A bench instrument that strips seals from microplates needs its base closed at the left, back and right, 150 times a year; x counts from the instrument's left side, y from its front, z from the bench. The wall goes round a 10 mm base plate that starts at z = 8, has edges at x = 6 and 354 and y = 626, back corners of radius 81 (left) and 67 (right), and M4 threads at z = 13. The front panel ends at y = 108 on the left and 200 on the right, the deck's underside is at z = 112 as far as x = 129 and y = 530, the housing hangs outside from z = 105 with inner faces at x = 372 and y = 628 and is held at z = 115, and a connector panel must show at the back from x = 138 to 270 and z = 18 to 74.

One strip of 2 mm aluminium can go round all three sides, so the back corners have no seams. It is laser-cut, rolled at the corners and powder coated. The rolled inside radii are 79 and 65 mm, 2 mm less than the plate's corners, so the sheet seats on the plate's straight edges and not on its curves.

The wall rises to z = 124, which puts 19 mm of it behind the housing's lower edge. Under the deck it is cut down to 111.7 and so stays 0.3 mm clear. The same gap is left at the front panel's ends.

An M4 thread in 2 mm of sheet has under three turns, so the housing's fixings get holes for pressed-in nuts at the back. On the right, 7.1 mm holes take pressed-in standoffs that bridge the 16 mm to the housing. The window for the connector panel is 132 x 56 mm, and a 4 mm hole beside it takes an earth stud.

The part in OpenSCAD (millimetres):

```openscad
// Base wall. The solid's origin lies at the instrument's x = 4, y = 90, z = 8; the sizes below count from the instrument's own datum.

$fn = 96;

SHEET = 2;
PLATE = 10;
WIDTH = 374;
BACK = 630;
SKIRT = 105;
FOOT_H = 8;
BASE_TOP = 124;
BASE_LEFT = 4;
BASE_RIGHT = 356;
BASE_FRONT = 182;
BASE_BACK = BACK - SHEET;
BASE_LEFT_R = 81;
BASE_RIGHT_R = 67;
NOSE_FRONT = 90;
RETURN = 18;
SEAM = 0.3;
FLOOR = FOOT_H + PLATE;
PORT_X = 204;
PORT_W = 132;
PORT_H = 56;
DECK = 120;
DECK_T = 8;
DECK_RIGHT = 129;
DECK_END = 530;
UNDER = DECK - DECK_T;
CLEARANCE = 4.5;  // M4
CLINCH_M3 = 4.2;  // shank
CLINCH_M4 = 5.4;
STANDOFF = 7.1;
BOND_STUD = 4;

BASE_AT = [BASE_LEFT, NOSE_FRONT, FOOT_H];
RIM_Z = FOOT_H + PLATE / 2;
SKIRT_Z = SKIRT + 10;

eps = 0.01;

module footprint() {
    hull() {
        translate([BASE_LEFT, NOSE_FRONT])
            square([BASE_RIGHT - BASE_LEFT, 1]);
        translate([BASE_LEFT + BASE_LEFT_R, BASE_BACK - BASE_LEFT_R])
            circle(BASE_LEFT_R, $fn = 256);
        translate([BASE_RIGHT - BASE_RIGHT_R, BASE_BACK - BASE_RIGHT_R])
            circle(BASE_RIGHT_R, $fn = 256);
    }
}

// The section of the bent sheet, open at the front, with the right leg shorter.
module folded() {
    difference() {
        footprint();
        offset(delta = -SHEET) footprint();
        translate([BASE_LEFT - eps, NOSE_FRONT - eps])
            square([BASE_RIGHT - BASE_LEFT + 2 * eps, RETURN + SEAM + eps]);
        translate([BASE_RIGHT - SHEET - eps, NOSE_FRONT - eps])
            square([SHEET + 2 * eps, BASE_FRONT + RETURN + SEAM - NOSE_FRONT + eps]);
    }
}

module block(xs, ys, zs) {
    translate([xs[0], ys[0], zs[0]])
        cube([xs[1] - xs[0], ys[1] - ys[0], zs[1] - zs[0]]);
}

// Holes through the sheet, at points on its outer face.
module bore_back(xs, z, d) {
    for (x = xs)
        translate([x, BASE_BACK, z])
            rotate([90, 0, 0])
                cylinder(d = d, h = 2 * (SHEET + eps), center = true);
}

module bore_side(x, ys, z, d) {
    for (y = ys)
        translate([x, y, z])
            rotate([0, 90, 0])
                cylinder(d = d, h = 2 * (SHEET + eps), center = true);
}

translate(-BASE_AT)
difference() {
    translate([0, 0, FOOT_H])
        linear_extrude(BASE_TOP - FOOT_H) folded();

    // deck
    block([0, DECK_RIGHT], [0, DECK_END + 1], [UNDER - SEAM, BASE_TOP + eps]);
    // port
    block([PORT_X - PORT_W / 2, PORT_X + PORT_W / 2],
          [BASE_BACK - SHEET - eps, BASE_BACK + eps],
          [FLOOR, FLOOR + PORT_H]);

    // wall screws
    bore_side(BASE_LEFT, [170, 450], RIM_Z, CLEARANCE);
    bore_side(BASE_RIGHT, [250, 450], RIM_Z, CLEARANCE);
    bore_back([100], RIM_Z, CLEARANCE);
    // port screws
    bore_back([for (way = [-1, 1]) PORT_X + way * (PORT_W / 2 + 11)], 42, CLEARANCE);
    // back screws
    bore_back([for (x = [-75, 75]) WIDTH / 2 + x], SKIRT_Z, CLINCH_M4);
    // peg screw
    bore_back([WIDTH / 2], SKIRT_Z, CLINCH_M3);
    // clinch standoffs
    bore_side(BASE_RIGHT, [230, 500], SKIRT_Z, STANDOFF);
    // earth of base wall
    bore_back([100], 60, BOND_STUD);
}
```
